To keep spray and wash-down water off a drone's signal board, the rim of its plastic lid must seal against a flat metal tray. The rim is a rectangle measuring 178.6 × 64.6 mm outside and 173 × 59 mm inside, centred on a 170 × 56 mm board that stands 8 mm above the tray, and the lid's posts hold the rim 2.1 mm off the tray; the seal must stay on the lid when the board is serviced, and 3000 are needed a year.

The gap is fixed at 2.1 mm by the lid's posts, so the seal's free thickness sets its squeeze. A 3 mm closed-cell foam is pressed by 0.9 mm, or 30 %. That takes up small errors in tray and lid without a force that would bow the lid between its screws. Closed cells keep water from soaking through.

The frame is 180.4 × 66.4 mm outside and 171.2 × 57.2 mm inside, so its band is 4.6 mm wide. It stands 0.9 mm past the 2.8 mm rim on both sides, and a lid stuck on slightly askew still bears on foam all round. Its inner edge stays 0.6 mm outside the board's outline.

The foam is self-adhesive, which keeps it on the lid. A steel-rule die cuts the closed ring in one stroke, with no joint that could leak.

The model, in build123d:

```python
"""Signal rim gasket."""

import math
from build123d import *

FOAM_T = 3
LID_T = 3
LID_GAP = 1
SIGNAL_BOARD = (170, 56)
SUB = Mode.SUBTRACT
TOP = Plane.XY


def blended(corners, closed=True):
    """Lines through corners (point, radius), with an arc at each corner that has a radius."""
    spans = []
    for k, (p, r) in enumerate(corners):
        if not r:
            spans.append((p,))
            continue
        a, b = (corners[k - 1][0] - p).normalized(), (corners[(k + 1) % len(corners)][0] - p).normalized()
        half = math.radians(a.get_angle(b)) / 2
        spans.append((p + a * (r / math.tan(half)), p + (a + b).normalized() * (r / math.sin(half) - r), p + b * (r / math.tan(half))))
    edges = []
    for span, after in zip(spans, spans[1:] + (spans[:1] if closed else spans[-1:])):
        if len(span) == 3:
            edges.append(Edge.make_three_point_arc(*span))
        if (after[0] - span[-1]).length > 1e-6:
            edges.append(Edge.make_line(span[-1], after[0]))
    return Wire(edges)


def sketch(plane, points):
    """A closed outline of points (a, b) or (a, b, corner radius)."""
    if sum(p[0] * q[1] - q[0] * p[1] for p, q in zip(points, points[1:] + points[:1])) < 0:
        points = points[::-1]
    return Face(blended([(plane.from_local_coords((p[0], p[1], 0)), p[2] if len(p) > 2 else 0) for p in points]))


def rect(a0, a1, b0, b1, r=0):
    return [(a0, b0, r), (a1, b0, r), (a1, b1, r), (a0, b1, r)]


def pad(plane, points, start, end, mode=Mode.ADD):
    extrude(sketch(plane.offset(start), points), amount=end - start, dir=plane.z_dir, mode=mode)


def around(size, gap):
    """A board's outline, so much larger all round."""
    return rect(-size[0] / 2 - gap, size[0] / 2 + gap, -size[1] / 2 - gap, size[1] / 2 + gap, gap + 1)


size = SIGNAL_BOARD

with BuildPart() as part:
    pad(TOP, around(size, LID_GAP + LID_T + 1.2), 0, FOAM_T)
    pad(TOP, around(size, LID_GAP - 0.4), 0, FOAM_T, SUB)

result = part.part
```
